The work deck of a pipetting machine is a hollow steel panel, 537 mm wide inside, with skins of 1.5 mm. Side arms carry its edges, but the middle of the top skin needs help under the labware. One stiffener goes on each side of the centre line.

Requirements:
- Fit the 27 mm gap between the two skins.
- Stay between 106 and 152 mm from the centre line; nut bodies and cables occupy the rest.
- Stay between 120 and 605 mm from the machine's front, where the top skin is flat.
- Take 50 N at mid-length with less than 0.2 mm of sag.
- Put no fastener or hole through the top skin, which must keep spills out.
- The same part serves left and right, 600 a year.

The gap gives a full 27 mm of depth, so a folded channel uses it best: a 40 mm top against the upper skin, and two legs that reach the lower one. The 40 mm fits the 46 mm free strip. Being symmetrical, the channel serves both sides.

In 1.5 mm DC01 the section has a second moment of about 10,300 mm⁴. A flat strip of the same width has 11. Taken as a 420 mm beam on its ends, it sags 50 × 420³ / (48 × 210,000 × 10,300) = 0.04 mm, well under the limit.

The blank is laser-cut and folded twice, with 1.5 mm inside radii. Its wide flat top takes spot welds to the upper skin, so nothing pierces the surface that must hold a spill. It is the same steel as the deck, so they weld and coat together.

The model, in build123d:

```python
"""Deck rib, about the middle of its top face's front edge, with y to the rear and z up. In the machine that point is 130 mm to the left or right of the centre line and 170 mm from the front."""

from math import hypot
from build123d import *

RIGHT = (1, 0, 0)
REAR = (0, 1, 0)
UP = (0, 0, 1)
SHEET = 1.5
DECK_THICK = 30
RIB_WIDTH = 40
RIB_Y = (170, 590)
WAYS = {"x": RIGHT, "y": REAR, "z": UP}


def across(axis, span):
    return {"x": Plane.YZ.offset(min(span)), "y": Plane.XZ.offset(-min(span)), "z": Plane.XY.offset(min(span))}[axis]


def pad(axis, span, corners, mode=Mode.ADD):
    """Extrudes an outline; a corner is (u, v) or (u, v, radius)."""
    turning = sum(a[0] * b[1] - b[0] * a[1] for a, b in zip(corners, corners[1:] + corners[:1]))
    with BuildSketch(across(axis, span)) as outline:
        Polygon(*[c[:2] for c in (corners if turning > 0 else corners[::-1])], align=None)
        for u, v, radius in (c for c in corners if len(c) == 3):
            fillet(outline.vertices().sort_by_distance((u, v, 0))[0], radius)
    extrude(outline.sketch, amount=max(span) - min(span), dir=WAYS[axis], mode=mode)


def fold(axis, span, line, t, radius=None):
    """Bent sheet. One face follows the line, the metal lies to its left, and bends have an inner radius of one thickness unless given."""
    radius = radius or t
    lefts = [((a[1] - b[1]) / hypot(b[0] - a[0], b[1] - a[1]), (b[0] - a[0]) / hypot(b[0] - a[0], b[1] - a[1])) for a, b in zip(line, line[1:])]
    face, back = [], []
    for (u, v), m, n in zip(line, lefts[:1] + lefts, lefts + lefts[-1:]):
        reach, turn = t / (1 + m[0] * n[0] + m[1] * n[1]), m[0] * n[1] - m[1] * n[0]
        radii = [(), ()] if m == n else [(radius + t,), (radius,)] if turn > 0 else [(radius,), (radius + t,)]
        face.append((u, v, *radii[0]))
        back.append((u + reach * (m[0] + n[0]), v + reach * (m[1] + n[1]), *radii[1]))
    pad(axis, span, face + back[::-1])


half, depth = RIB_WIDTH / 2, DECK_THICK - 2 * SHEET
with BuildPart() as rib:
    fold("y", (0, RIB_Y[1] - RIB_Y[0]), [(half, -depth), (half, 0), (-half, 0), (-half, -depth)], SHEET)

result = rib.part
```
